This carriage turns a screw's rotation into a push on two furniture links. Datum: the screw's axis and the carriage's middle.

The steel screw is Tr14 x 8 P4, right-hand, greased, 300 rpm. It runs inside a fixed rail, 34 mm wide, from +5.5 to +22.5 mm, top corners R5.5. A cover below is 32.4 wide, top at +2.0, inner floor at −11.8. Inside the rail, stay below +10.6 and within x = ±10.5, except from x = −9.9 to −4.4, where the rail's ceiling is at +19.9. There you press two 3 mm switch buttons at +16.15 from x = −7.4 to −5.4. At either end of travel the button is 14 mm beyond your middle.

Link plates, 20 mm high, sit at x = ±44.5, each on two 8 mm thread-forming screws, 21.5 apart at +3.5. They take 1,000 N along the rail between them. Outside the rail, stay under 53 mm long. 50,000 yearly.

Acetal slides well on steel and aluminium, so carriage and nut can be one moulding; the thread is cut afterwards. A 20 mm boss holds 25 mm of thread, countersunk 1.5 mm at both ends. The 22 mm between bear 1,000 N at 2.4 MPa.

Two fins, about 3 mm thick, join the boss to a saddle over the rail, with about 0.2 mm of play at its middle. Each link pulls with 500 N at 44.5 mm, so 22 N m bends the part. Boss and fins therefore run on 5 mm past both faces of the 46 mm saddle, and the fins' upper roots have R2.5. I estimate 43 MPa at the worst spot, against a yield of 65; this needs a test.

Five ribs and two spines stiffen the saddle without thick walls. The link plates lie in channels 2 mm deep. A cam above the boss has an 8 mm ramp at each end to press the buttons.

CAD program (build123d, mm):

```python
"""Slider."""

import functools
import math
from build123d import *

SCREW_Z = 30.5
DRAFT, FINE_DRAFT = 1, 0.6
RAIL_HALF = 17
RAIL_TOP = 53
RAIL_FOOT = 36
RAIL_R = 5.5
COVER_TOP = 32.5
SLIDER_Y, SLIDER_LENGTH, SLIDER_HALF = 134, 46, 46.5
CROWN, WING_TOP, WING_BOTTOM, SKIRT_BOTTOM, SKIRT_IN = 27.5, 17, -13, -5.5, 17.8
SLIDER_PLAY, SLEEVE, SLIDER_RIB, SLIDER_RIBS = 0.25, 2.7, 2.6, 5
CHANNEL_DEPTH, CHANNEL_LIP, SIDE_PAD, SPINE_X = 2, 3, 3, 14
FIN_LOW, FIN_TOP = COVER_TOP - SCREW_Z + 0.3, RAIL_FOOT - SCREW_Z - SLIDER_PLAY
LINK_Z, LINK_PILOT, LINK_BOSS, LINK_DEPTH = 3.5, 6.6, 14, 24.5  # 8 mm thread-forming screws
LINK_Y = SLIDER_PITCH = (SLIDER_LENGTH - 3) / (SLIDER_RIBS - 1)
NUT_LENGTH, NUT_BOSS_D, NUT_MOUTH, NUT_LEAD_IN = 25, 20, 15, 1.5
NUT_OVERHANG, FIN_RUN_OUT = 5, (14.5, 10.5)  # the fins' reach from the axis at the sleeve's face and at the boss's end
FIN_ROOT_R, FIN_UNDER_R = 2.5, 1  # above and below a fin, where it meets the boss
NUT_END = SLIDER_LENGTH / 2 + NUT_OVERHANG
CAM_BACK, CAM_FACE, CAM_LOW, CAM_TOP, CAM_RAMP, CAM_RISE, CAM_STEM, CAM_ROOT = -9.4, -5.4, 11, 18.3, 8, 3, 2.4, 9.5
THREAD_D = 14
THREAD_PITCH = 4
THREAD_STARTS = 2
THREAD_PLAY = 0.2
THREAD_ANGLE = 30
LEAD = THREAD_PITCH * THREAD_STARTS
THREAD_START = 46
CUT = Mode.SUBTRACT


def tan(degrees):
    return math.tan(math.radians(degrees))


def across_x(x):
    """Sketch plane with (y, z), facing +x."""
    return Plane.YZ.offset(x)


def across_y(y):
    """Sketch plane with (x, z), facing -y."""
    return Plane.XZ.offset(-y)


def level(z):
    return Plane.XY.offset(z)


def disc(plane, d, *centres):
    with BuildSketch(plane) as s:
        with Locations(*(centres or [(0, 0)])):
            Circle(d / 2)
    return s.sketch


def panel(plane, u0, u1, v0, v1, r=0):
    with BuildSketch(plane) as s:
        with Locations(((u0 + u1) / 2, (v0 + v1) / 2)):
            if r:
                RectangleRounded(abs(u1 - u0), abs(v1 - v0), r)
            else:
                Rectangle(abs(u1 - u0), abs(v1 - v0))
    return s.sketch


def outline(plane, corners):
    """A polygon through (u, v) or (u, v, corner radius)."""
    turn = sum(a[0] * b[1] - b[0] * a[1] for a, b in zip(corners, corners[1:] + corners[:1]))
    with BuildSketch(plane) as s:
        Polygon(*[c[:2] for c in (corners if turn > 0 else corners[::-1])], align=None)
        for u, v, r in [c for c in corners if len(c) > 2 and c[2]]:
            fillet(s.vertices().sort_by_distance((u, v, 0))[0], r)
    return s.sketch


def both_sides(half):
    return half + [(-c[0], *c[1:]) for c in half[::-1]]


def turned(profile, mode=Mode.ADD):
    """Revolves (radius, z) corners about z."""
    return revolve(outline(Plane.XZ, profile), Axis.Z, mode=mode)


def helical_groove(r_floor, r_mouth, floor_width, flank, lead):
    """One turn of a right-handed groove about z, centred on +x at z = 0."""
    mouth_width = floor_width + 2 * abs(r_mouth - r_floor) * tan(flank)
    with BuildPart() as groove:
        section = outline(Plane.XZ, [(r_floor, -floor_width / 2), (r_mouth, -mouth_width / 2), (r_mouth, mouth_width / 2), (r_floor, floor_width / 2)])
        sweep(section, path=Edge.make_helix(lead, lead, r_floor), is_frenet=True)
    return groove.part


@functools.cache
def slider_window():
    """The rail's way through the slider, less the nut's boss and the cam that trips the switches."""
    end, half, top = SLIDER_LENGTH / 2, RAIL_HALF + SLIDER_PLAY - 0.05, RAIL_TOP - SCREW_Z + SLIDER_PLAY - 0.05
    flat, lean = end - CAM_RAMP, tan(FINE_DRAFT)

    def cam(y, rise):
        return panel(across_y(y), CAM_BACK + y * lean, CAM_FACE + (flat - y) * lean - rise, CAM_LOW + y * lean, CAM_TOP - y * lean)

    with BuildPart() as window:
        with BuildSketch(across_y(0)) as way:
            add(outline(Plane.XY, both_sides([(half, FIN_TOP), (half, top, RAIL_R)])))
            Circle(NUT_BOSS_D / 2, mode=CUT)
            fillet(way.vertices().group_by(Axis.Y)[0].sort_by(Axis.X)[1:3], FIN_ROOT_R)
        extrude(amount=-NUT_END, taper=-FINE_DRAFT)
        loft([cam(0, 0), cam(flat, 0), cam(end, CAM_RISE)], ruled=True, mode=CUT)
        extrude(panel(across_y(0), CAM_FACE - CAM_STEM, CAM_FACE, 0, CAM_LOW + 1), -flat, taper=FINE_DRAFT, mode=CUT)
        # The stem's root runs into the boss at 45 degrees
        root = [(CAM_FACE - 1, FIN_TOP), (CAM_FACE + CAM_ROOT - FIN_TOP, FIN_TOP), (CAM_FACE - 1, CAM_ROOT + 1)]
        extrude(outline(across_y(0), root), -flat, taper=FINE_DRAFT, mode=CUT)
        mirror(about=Plane.XZ)
    return window.part


def link_holes():
    with BuildPart() as holes:
        extrude(disc(across_x(SLIDER_HALF - CHANNEL_DEPTH), LINK_PILOT + 0.2, (-LINK_Y, LINK_Z), (LINK_Y, LINK_Z)), -LINK_DEPTH, taper=FINE_DRAFT)
        extrude(panel(across_x(SLIDER_HALF - CHANNEL_DEPTH), -SLIDER_LENGTH, SLIDER_LENGTH, WING_BOTTOM + CHANNEL_LIP, WING_TOP - CHANNEL_LIP), CHANNEL_DEPTH, taper=-20)
        mirror(about=Plane.YZ)
    return holes.part


@functools.cache
def slider_blank():
    """The slider with its nut's boss still solid."""
    end, pad = SLIDER_LENGTH / 2, SLIDER_HALF - CHANNEL_DEPTH - SIDE_PAD
    sleeve_x, sleeve_top = RAIL_HALF + SLIDER_PLAY + SLEEVE, RAIL_TOP - SCREW_Z + SLIDER_PLAY + SLEEVE
    boss, lean = NUT_BOSS_D / 2 - end * tan(FINE_DRAFT), tan(DRAFT)
    with BuildPart() as slider:
        # A crowned saddle, with the nut's boss hanging between its skirts
        with BuildSketch(Plane.XZ) as saddle:
            with BuildLine():
                ThreePointArc((SLIDER_HALF, WING_TOP), (0, CROWN), (-SLIDER_HALF, WING_TOP))
                under = [(SLIDER_HALF, WING_TOP), (SLIDER_HALF, WING_BOTTOM), (pad, WING_BOTTOM), (SKIRT_IN, SKIRT_BOTTOM), (SKIRT_IN - 8 * lean, FIN_LOW), (boss + 0.1, FIN_LOW), (boss, 0)]
                Polyline(*under)
                Polyline(*[(-x, z) for x, z in under])
                ThreePointArc((boss, 0), (0, -boss + 0.1), (-boss, 0))
            make_face()
            fillet(saddle.vertices().sort_by_distance((0, FIN_LOW, 0))[:2], FIN_UNDER_R)
        extrude(amount=end, both=True)
        # The ends of boss and fins; the rail's way trims their tops
        for way in (1, -1):
            extrude(disc(across_y(way * end), 2 * boss - 0.1, (0, 0.1)), -way * NUT_OVERHANG, taper=FINE_DRAFT)
            loft([panel(across_y(way * y), -reach, reach, FIN_LOW + (y - end) * lean, FIN_TOP + FIN_ROOT_R) for y, reach in zip((end, NUT_END), FIN_RUN_OUT)], ruled=True)
        # Pockets between the ribs, above and below the web; two spines along the crown part them
        with BuildPart(mode=Mode.PRIVATE) as pockets:
            width = SLIDER_PITCH - SLIDER_RIB
            for k in range(SLIDER_RIBS - 1):
                y = (k - (SLIDER_RIBS - 2) / 2) * SLIDER_PITCH
                extrude(panel(level(FIN_TOP), -pad, pad, y - width / 2 + 0.2, y + width / 2 - 0.2, 1), CROWN, taper=-FINE_DRAFT)
                for way in (1, -1):
                    extrude(panel(level(FIN_LOW), way * (SKIRT_IN + SLEEVE), way * (pad - 0.3), y - width / 2 + 0.2, y + width / 2 - 0.2, 1), WING_BOTTOM - 4, taper=-FINE_DRAFT)
            extrude(outline(Plane.XZ, both_sides([(sleeve_x + 0.4, FIN_TOP - 1), (sleeve_x, sleeve_top, RAIL_R + SLEEVE)])), SLIDER_LENGTH, both=True, mode=CUT)
            for way in (1, -1):
                extrude(panel(level(FIN_TOP), way * SPINE_X - SLIDER_RIB / 2 - 0.3, way * SPINE_X + SLIDER_RIB / 2 + 0.3, -SLIDER_LENGTH, SLIDER_LENGTH), CROWN, taper=FINE_DRAFT, mode=CUT)
                extrude(disc(across_x(way * SLIDER_HALF), LINK_BOSS, (-LINK_Y, LINK_Z), (LINK_Y, LINK_Z)), -way * (SLIDER_HALF - SKIRT_IN), mode=CUT)
        add(pockets.part, mode=CUT)
        add(slider_window(), mode=CUT)
        add(link_holes(), mode=CUT)
    return slider.part


NUT_BORE, NUT_ROOT = THREAD_D - THREAD_PITCH, THREAD_D + 0.5
NUT_TIP = THREAD_PITCH / 2 + THREAD_PLAY - (NUT_ROOT - THREAD_D + THREAD_PITCH / 2) * tan(THREAD_ANGLE / 2)
NUT_TURN = 360 * (SLIDER_Y - NUT_END - THREAD_START + THREAD_PITCH / 2) / LEAD % 360
NUT_PLACE = Plane((0, -NUT_END, 0), x_dir=(0, 0, 1), z_dir=(0, 1, 0)).location * Rot(0, 0, NUT_TURN)


def nut_sink(bore):
    """The depth at which a countersink of the nut meets a bore."""
    return NUT_LEAD_IN * (NUT_MOUTH - bore) / (NUT_MOUTH - NUT_BORE)


def nut_bore(near_d, far_d):
    """The bore through the nut, countersunk at both ends: the screw's tip finds it, and the thread starts and ends blunt. Behind it the boss is hollow."""
    length = 2 * NUT_END
    with BuildPart() as bore:
        turned([(0, 0), (NUT_MOUTH / 2, 0), (near_d / 2, nut_sink(near_d)), (far_d / 2, NUT_LENGTH - nut_sink(far_d)), (NUT_MOUTH / 2, NUT_LENGTH),
                (NUT_MOUTH / 2 + (length - NUT_LENGTH) * tan(FINE_DRAFT), length), (0, length)])
    return NUT_PLACE * bore.part


groove = helical_groove(NUT_ROOT / 2, NUT_BORE / 2 - 0.2, NUT_TIP, THREAD_ANGLE / 2, LEAD)
with BuildPart() as slider:
    add(slider_blank())
    add(nut_bore(NUT_BORE, NUT_BORE), mode=CUT)
    with Locations(*[NUT_PLACE * Pos(0, 0, k * THREAD_PITCH) for k in range(-THREAD_STARTS - 1, NUT_LENGTH // THREAD_PITCH + 1)]):
        add(groove, mode=CUT)

result = slider.part
```
